Two of these, face to face, close the magnetic path of a 100 kHz transformer. Datum: centre of the mating face, with the coil's axis square to it.
- The coil has 8 turns and sees up to 15 V, as a symmetrical square wave with no direct current. Peak flux must stay below 0.2 T.
- The coil former has a bore 7.7 mm square at its narrowest. Its flanges are 17.2 mm wide and reach 8.6 mm from the mating face.
- The former's pin rails begin 4.1 mm below the axis, so stay within 4 mm of it in thickness.
- Other limits: 27 mm wide, 15 mm deep from the mating face.
- The finished transformer is cast in resin.
- 240,000 a year.

Manganese-zinc ferrite suits 100 kHz: its high resistance keeps eddy losses low. An E shape has one section all the way through, so it can be pressed flat, fired and then ground.

The middle leg is 7.2 mm square, which leaves 0.5 mm in the bore. Its 51.8 mm² gives 15 / (4 x 100,000 x 8 x 51.8e-6) = 0.09 T, less than half of the limit. The window is 17.9 mm wide and 8.95 mm deep, 0.35 mm clear of the former at each side and at the end.

The back is 3.6 mm thick and the outer legs are 3.55 mm, about half of the middle leg, because the flux divides there. That makes the half 25 x 12.55 x 7.2 mm. With no direct current to store, it needs no air gap, so all three legs end in one plane and are ground in one pass.

The part in CadQuery (millimetres):

```python
"""Core half. The three legs end on y = 0, where they are ground."""

import cadquery as cq

CORE_W, CORE_H, CORE_T, LEG, WINDOW_W, WINDOW_H = 25, 12.55, 7.2, 7.2, 17.9, 8.95
stock = 0

windows = (
    cq.Workplane("XY")
    .rarray((WINDOW_W + LEG) / 2, 1, 2, 1)
    .rect((WINDOW_W - LEG) / 2, 2 * WINDOW_H)
    .extrude(CORE_T / 2, both=True)
)

core = (
    cq.Workplane("XY", origin=(0, -stock, 0))
    .box(CORE_W, CORE_H + stock, CORE_T, centered=(True, False, True))
    .cut(windows)
)

result = core
```
